- Shields the tip of a quadcopter arm and the foot of its motor from gravel and knocks. 1,200 a year.
- Datum: the motor axis, x towards the tip, z up from the arm's underside, in mm.
- Arm: 6 thick, tip at x = 20. A window in it ends in an edge at x = 15.8, about 2 wide.
- Motor on top: base 32 across, bell 38 across from z = 10 up. Four M3 screws from below on a 19 circle, at 45°.
- Flat ground lies at z = -4.65 when the craft stands.
- It goes on from the tip before the motor is fitted, and must stay on by itself until then.
- No extra screws; the motor's own may be used.

It is a cup round the tip with a sole below and a lip above, printed in nylon on its sole.

The sole is 3.3 mm thick, which leaves 1.35 mm to the ground. It runs just past the two outer motor screws. Their heads sink 1.5 mm, so they clamp 1.8 mm of nylon to the arm and hold the guard for good. These two screws must be 2 mm longer than the inner two, or they lose 1.8 mm of thread in the motor. The inner two keep their length, as longer ones could reach the windings. All need medium thread locker, since nylon creeps under a head. The outer two must have button heads, 1.65 mm high, which stay 1.2 mm off the ground; a 3 mm cap head would reach 0.15 mm below it.

Before that, a tongue in the sole holds it. A 0.8 mm barb rides under the tip and snaps into the window. The tongue is 1.4 mm thick and bends over about 12 mm, so the strain is 1.5 x 1.4 x 0.8/12.2² = 1.1 %, which nylon takes. Layers along the tongue help. It starts 1.9 mm above the bed, so in filament it needs support, as does the lip; in powder neither does.

The lip is a crescent that rises 3 mm above the arm, ends 1 mm under the bell, and stands 17 mm from the axis, outside the motor's base. Chamfers of 0.5 mm lead the arm in. The gap between sole and lip is 6.3 mm high, 0.3 mm more than the arm. Both laminate and printed nylon can be out by 0.2 mm or more, so with only 0.05 mm of play some guards would not go on. With 0.3 mm the barb still catches by 0.5 mm. That play can't take up both errors at once, so measure the arms of each batch before the guards are printed, and set ARM_T in the program to the thickest; the gap follows it.

The model, in FreeCAD:

```python
"""Motor guard."""

import math
import FreeCAD as App
import Part
from FreeCAD import Vector

ARM_T = 6  # set it to the thickest arm measured in the batch
M3_HOLE = 3.2
PLAY = 0.2  # between a printed face and what it slips over
ARM_W = 12
MOTOR_CIRCLE = 19
MOTOR_PAD = [(-12.4, ARM_W / 2, 6), (-6.4, 11.2, 3.6), (0, 6.5, 5), (6.4, 11.2, 3.4), (10.6, 7.9, 8), (17.6, 4.2, 4), (20.8, 0, 3)]
TIP_WINDOW_END = 15.8
SHOE = [(-2, 4.5, 1.5), (4.8, 12.6, 4), (18.5, 5.8, 6), (23.2, 0, 4)]
SOLE_T, SOLE_BEVEL = 3.3, 0.5
HEEL_T, HEEL_L = 1.4, 4.5  # the sole runs out just past the outer pair of motor screws, which clamp it
SEAT_D, SEAT_DEPTH = 6, 1.5  # for their heads
LIP_X, LIP_R, LIP_H, LIP_EDGE = 17.4, 14.5, 3, 0.6  # the crescent lip stays below the motor's bell
LIP_PLAY, LIP_LEAD = 0.3, 0.5  # lip and sole, both with a lead-in, slip over the arm's thickness with this play
CLIP_W, CLIP_T, CLIP_L, CLIP_SLIT = 3.6, 1.4, 13, 0.6  # a tongue of the sole keeps the guard on until the motor is fitted
BARB_H, BARB_W, BARB_X, BARB_RAMP = 0.8, 2, TIP_WINDOW_END - PLAY, 2.4  # it snaps into the arm's tip window


def outline(corners, z=0):
    """A face from corners (x, y) or, rounded, (x, y, radius)."""
    points = [Vector(c[0], c[1], z) for c in corners]
    arcs, ends = [], []
    for i, corner in enumerate(points):
        if len(corners[i]) < 3:
            arcs.append(None)
            ends.append((corner, corner))
            continue
        radius = corners[i][2]
        before = (points[i - 1] - corner).normalize()
        after = (points[(i + 1) % len(points)] - corner).normalize()
        half_angle = before.getAngle(after) / 2
        reach = radius / math.tan(half_angle)
        start, end = corner + before * reach, corner + after * reach
        middle = corner + (before + after).normalize() * (radius / math.sin(half_angle) - radius)
        arcs.append(Part.Arc(start, middle, end).toShape())
        ends.append((start, end))
    edges = []
    for i, arc in enumerate(arcs):
        edges.append(Part.LineSegment(ends[i - 1][1], ends[i][0]).toShape())
        if arc:
            edges.append(arc)
    return Part.Face(Part.Wire(edges))


def across_x(half):
    """A whole outline from its half at y >= 0."""
    return half + [(x, -y, *rest) for x, y, *rest in reversed(half) if y]


def side_profile(corners, half_width):
    """A solid from corners (x, z), half_width to each side of y = 0."""
    points = [Vector(x, -half_width, z) for x, z in corners]
    return Part.Face(Part.makePolygon(points + points[:1])).extrude(Vector(0, 2 * half_width, 0))


def edges_at(shape, z):
    return [e for e in shape.Edges if abs(e.CenterOfMass.z - z) < 0.001]


heel_x = SHOE[0][0]
heel = [(heel_x, -HEEL_T), (heel_x + HEEL_L, -SOLE_T), (heel_x - 1, -SOLE_T), (heel_x - 1, -HEEL_T)]
barb = [(BARB_X, 0), (BARB_X, BARB_H), (BARB_X - BARB_H, BARB_H), (BARB_X - BARB_H - BARB_RAMP, 0)]

part = outline(across_x(SHOE), -SOLE_T).extrude(Vector(0, 0, SOLE_T + ARM_T + LIP_H))
part = part.makeChamfer(SOLE_BEVEL, edges_at(part, -SOLE_T))
part = part.makeFillet(LIP_EDGE, edges_at(part, ARM_T + LIP_H))
part = part.cut(side_profile(heel, LIP_R)).removeSplitter()

# One sweep round the motor's base leaves the crescent, and the arm's tip enters it under the lip
sweep_centre = Vector(LIP_X - LIP_R, 0, 0)
sweep = Part.makeCylinder(LIP_R, 2 * ARM_T, sweep_centre)
sweep = sweep.rotated(sweep_centre, Vector(0, 0, 1), 180)  # keeps the seam off the lip
part = part.cut(sweep).removeSplitter()
tip = outline(across_x([(0, ARM_W / 2), *MOTOR_PAD[3:]])).makeOffset2D(PLAY)
part = part.cut(tip.extrude(Vector(0, 0, ARM_T + LIP_PLAY))).removeSplitter()
lip_edge = max(edges_at(part, ARM_T + LIP_PLAY), key=lambda e: e.Length)
part = part.makeChamfer(LIP_LEAD, [lip_edge])
heel_edge = min(edges_at(part, 0), key=lambda e: e.CenterOfMass.x)
part = part.makeChamfer(LIP_LEAD, [heel_edge])

# Tongue with its barb
clip_x = BARB_X - CLIP_L
slot_w = CLIP_W + 2 * CLIP_SLIT
part = part.cut(Part.makeBox(CLIP_L + CLIP_SLIT, slot_w, SOLE_T, Vector(clip_x, -slot_w / 2, -SOLE_T)))
part = part.fuse(Part.makeBox(CLIP_L, CLIP_W, CLIP_T, Vector(clip_x, -CLIP_W / 2, -CLIP_T))).removeSplitter()
part = part.fuse(side_profile(barb, BARB_W / 2)).removeSplitter()

# Seats of the outer motor screws
for angle in (-45, 45):
    a = math.radians(angle)
    spot = Vector(MOTOR_CIRCLE / 2 * math.cos(a), MOTOR_CIRCLE / 2 * math.sin(a), -SOLE_T)
    part = part.cut(Part.makeCylinder(M3_HOLE / 2, SOLE_T + ARM_T, spot))
    part = part.cut(Part.makeCylinder(SEAT_D / 2, SEAT_DEPTH, spot))

result = part
Part.show(result)
```
